A climber who comes up the front ladder of a containerised load bank pulls himself onto its roof by a grab handle. This part joins the handle to the roof.

- **Roof:** 3 mm mild steel sheet, with no support under it for 700 mm along the handle. It must stay watertight.
- **Handle:** two steel bars, 20 mm square, stand upright at 270 mm centres. The grip's centre line is 79 mm above the roof sheet.
- **Load:** a climber of 100 kg who pulls level and square to the grip, 981 N.
- **Environment:** outdoors, in rain.
- **Quantity:** 40 a year.

The pull acts 79 mm above the sheet, so it tips the handle with 981 x 79 = 77,500 N mm. If the 20 mm legs stood on the roof themselves, the sheet would have to take 77,500 / 20 = 3.9 kN up on one side of them and down on the other. A pad 80 mm wide cuts that to 77,500 / 80 = 0.97 kN, spread along each long edge.

It is 360 mm long, which takes it 35 mm past the legs at each end. At 5 mm it is thicker than the sheet below, so it can pass the load outward.

The pad is 80 x 5 mm flat bar in S235, sawn to length. It has no holes: it is welded to roof and legs, so nothing pierces the sheet and lets rain in. It is painted together with the roof.

The part in build123d (millimetres):

```python
"""Grab pad."""

from build123d import *

GRAB_PAD_L, GRAB_PAD_W, GRAB_PAD_T = 360, 80, 5
MIDDLE = [(0, 0)]


def block(w, h, z0, z1, at=MIDDLE, mode=Mode.ADD, r=0):
    """Rectangular pads or pockets from z0 up to z1."""
    with BuildSketch(Plane.XY.offset(z0)) as outline:
        with Locations(*at):
            RectangleRounded(w, h, r) if r else Rectangle(w, h)
    extrude(outline.sketch, z1 - z0, dir=(0, 0, 1), mode=mode)


with BuildPart() as p:
    block(GRAB_PAD_L, GRAB_PAD_W, 0, GRAB_PAD_T)

result = p.part
```
